- The turning core of one half of a pool robot's scrubbing brush.
- Distances run along the brush's axis from the robot's middle.
- Inner end: a fixed trunnion, 7.9 mm across at its tip and 8.2 mm at its root, stands out from a face at 1.6 mm to 14 mm.
- Outer end: a driving hexagon, 10 mm across flats, enters to 132 mm, with a 3.5 mm screw through it on the axis. A fixed bearing flange lies at 145.8 mm.
- It carries four soft finned rings with hexagonal holes, 26.1 mm across flats, 141 mm long together. They slide on from the inner end and are 36 mm across their sleeves.
- Torque 0.3 N m at about 95 rpm.
- Pool water with sand; 60,000 a year.

The rings need a hexagon to drive them but no solid bar, which would sink and warp in the mould. The core is a cross of ribs, 2.4 and 2.2 mm thick, with ten cross plates that fill out a hexagon of 26 mm across flats. Polypropylene takes up no water and is strong enough: 300 N mm × 2.4 / 230 mm⁴ = 3 MPa of shear in the cross. It is not stiff: with a shear modulus of about 500 MPa, and the torque spread evenly along the rings, the cross twists by 300 N mm × 141 mm / (2 × 500 MPa × 230 mm⁴) = 0.18 rad, about 10° from end to end. The soft rings follow that, and their fins still scrub.

It runs from 2 to 145.5 mm. A 2.5 mm flange, 36 mm across, ends the row of rings at 143 mm, and the 141 mm in front of it is just their length.

The inner socket runs on the trunnion with about 0.2 mm a side, so sand can pass. The outer one is a 10.2 mm hexagon with a pilot hole behind it. The mould parts through two corners of the hexagon, which gives the flats their draft, and a slide forms the socket at each end.

The model, in build123d:

```python
"""Brush core. A ribbed hexagon, parted through two of its corners; z = 0 is the robot's middle."""

import math
from build123d import *

WALL = 2.5
DRAFT = 0.6
LEAN = math.tan(math.radians(DRAFT))
PILOT = 1.4
BOSS = 3.5
RUN = 0.15
SLEEVE_R = 18
CORE_AF, CORE_FROM, CORE_TO, DRIVE_AF, DRIVE_X, TRUNNION_R = 26, 2, 145.5, 10, 132, 4


def steps(a, b, count):
    return [a + (b - a) * k / count for k in range(count + 1)]


def outline(points):
    return Face(Wire.make_polygon(points))


def turned(*points):
    """A profile of (radius, z), revolved about z."""
    return Solid.revolve(outline([(r, 0, z) for r, z in points]), 360, Axis.Z)


def rod(r, z0, z1):
    return turned((0, z0), (r, z0), (r, z1), (0, z1))


def pilot(r, mouth, floor):
    """A screw's hole with its lead-in and draft."""
    lead = math.copysign(0.5, floor - mouth)
    return turned((0, mouth), (r + 0.5, mouth), (r + 0.05, mouth + lead), (r + 0.05 - abs(floor - mouth) * LEAN, floor), (0, floor))


def slab(x0, x1, y0, y1, z0, z1):
    return Solid.make_box(x1 - x0, y1 - y0, z1 - z0, Plane(origin=(x0, y0, z0)))


def rounded(w, h, r, x=0.0, y=0.0):
    with BuildSketch() as sketch:
        with Locations((x, y)):
            if 2 * r >= h:
                SlotOverall(w, h)
            else:
                RectangleRounded(w, h, r)
    return sketch.face()


def drafted(face, root, tip, angle=DRAFT):
    """A plan (x, y), extruded from z = root to z = tip, toward which it narrows."""
    start = Pos(0, 0, root) * face
    start = start if start.normal_at().Z * (tip - root) > 0 else -start
    return Solid.extrude_taper(start, (0, 0, tip - root), angle)


def both_ways(face, low, high, parting=0.0):
    """A plan with draft to both sides of a parting plane."""
    return drafted(face, parting, low).fuse(drafted(face, parting, high))


def hexagon(flats):
    r = flats / math.sqrt(3)
    return outline([(r * math.cos(k * math.pi / 3), r * math.sin(k * math.pi / 3)) for k in range(6)])


def upright(face, z0, z1):
    return Solid.extrude(Pos(0, 0, z0) * face, (0, 0, z1 - z0))


def core_sockets():
    """The trunnion's bore at the inner end, and the driving hexagon's socket with its screw hole at the outer one."""
    return [turned((0, CORE_FROM), (TRUNNION_R + 0.7, CORE_FROM), (TRUNNION_R + RUN + 0.1, CORE_FROM + 0.6), (TRUNNION_R + RUN, CORE_FROM + 13), (0, CORE_FROM + 13)),
            drafted(hexagon(DRIVE_AF + 0.2), CORE_TO, DRIVE_X).fuse(pilot(PILOT, DRIVE_X, DRIVE_X - 13))]


flange, corner = CORE_TO - WALL, CORE_AF / math.sqrt(3)
with BuildPart() as core:
    ribs = [slab(-corner, corner, -1.2, 1.2, CORE_FROM, flange + 1), Rot(90, 0, 0) * both_ways(outline([(-1.1, CORE_FROM + 1), (1.1, CORE_FROM + 1), (1.1, flange + 1), (-1.1, flange + 1)]), -14, 14)]
    ribs += [Pos(0, 0, z) * Rot(90, 0, 0) * both_ways(rounded(40, 2.2, 0.5), -14, 14) for z in steps(CORE_FROM + 1.1, DRIVE_X - 1.1, 9)]
    add(ribs)
    add(upright(hexagon(CORE_AF), 0, flange + 1), mode=Mode.INTERSECT)
    add([rod(TRUNNION_R + 2.4, CORE_FROM, CORE_FROM + 15.4), rod(BOSS, DRIVE_X - 15, DRIVE_X), rod(7.6, DRIVE_X - 1.8, flange + 1)])
    add(rod(SLEEVE_R, flange - 1, CORE_TO) & Rot(90, 0, 0) * both_ways(rounded(60, 10, 1, 0, flange + 5), -20, 20))
    add(core_sockets(), mode=Mode.SUBTRACT)

result = core.part
```
